Please design the cover for the inspection openings in the keels of a floating robot. Four per machine, 200 a year.

The opening is 84 × 162 mm, in a flat keel face that is 145 mm wide and 260 long and slopes at 45 degrees. A steel frame 15 mm thick lies behind the plating round the opening; it will be prepared for whatever holds your cover. Between cover and face goes a solid rubber seal, 1.5 mm thick, which must be squeezed by a fifth all round. Reckon with 0.8 MPa of seal pressure for that.

The opening lies up to 0.8 m under water, and gravel strikes it on the way in. Mechanics take the cover off with hand tools.

Water presses with only 8 kPa, so the seal, not the depth, sets the thickness. A plain S235 plate, laser-cut and powder-coated, does the job.

It measures 132 × 210 mm, which leaves a rim 24 mm wide round the opening and 6.5 mm to each side of the keel face. Ten M5 screws hold it, in holes of 5.8 mm. They stand 54 mm apart across and 62 along, 12 mm from the edge.

Between two screws the seal pushes with 0.8 × 24 = 19 N/mm. A 3 mm rim bows by about 0.07 mm over 62 mm, out of 0.3 mm of squeeze. At 2 mm it would bow by 0.2 and lose most of the seal's grip.

The corners have a 10 mm radius. The plate is the same either way round, so it can't be fitted wrongly.

The part in CadQuery (millimetres):

```python
"""Keel hatch."""

import cadquery as cq

SKIN_T = 3


def row(pitch, count, middle=0):
    return [middle + pitch * (k - (count - 1) / 2) for k in range(count)]


def border(xs, ys):
    return [(x, y) for x in xs for y in ys if x in (xs[0], xs[-1]) or y in (ys[0], ys[-1])]


KEEL_HATCH = (132, 210)
KEEL_HATCH_HOLES = border(row(54, 3), row(62, 4))


result = (
    cq.Workplane("XY")
    .box(*KEEL_HATCH, SKIN_T, centered=(True, True, False))
    .edges("|Z")
    .fillet(10)
    .faces(">Z")
    .workplane(origin=(0, 0, SKIN_T))
    .pushPoints(KEEL_HATCH_HOLES)
    .hole(5.8)
)
```
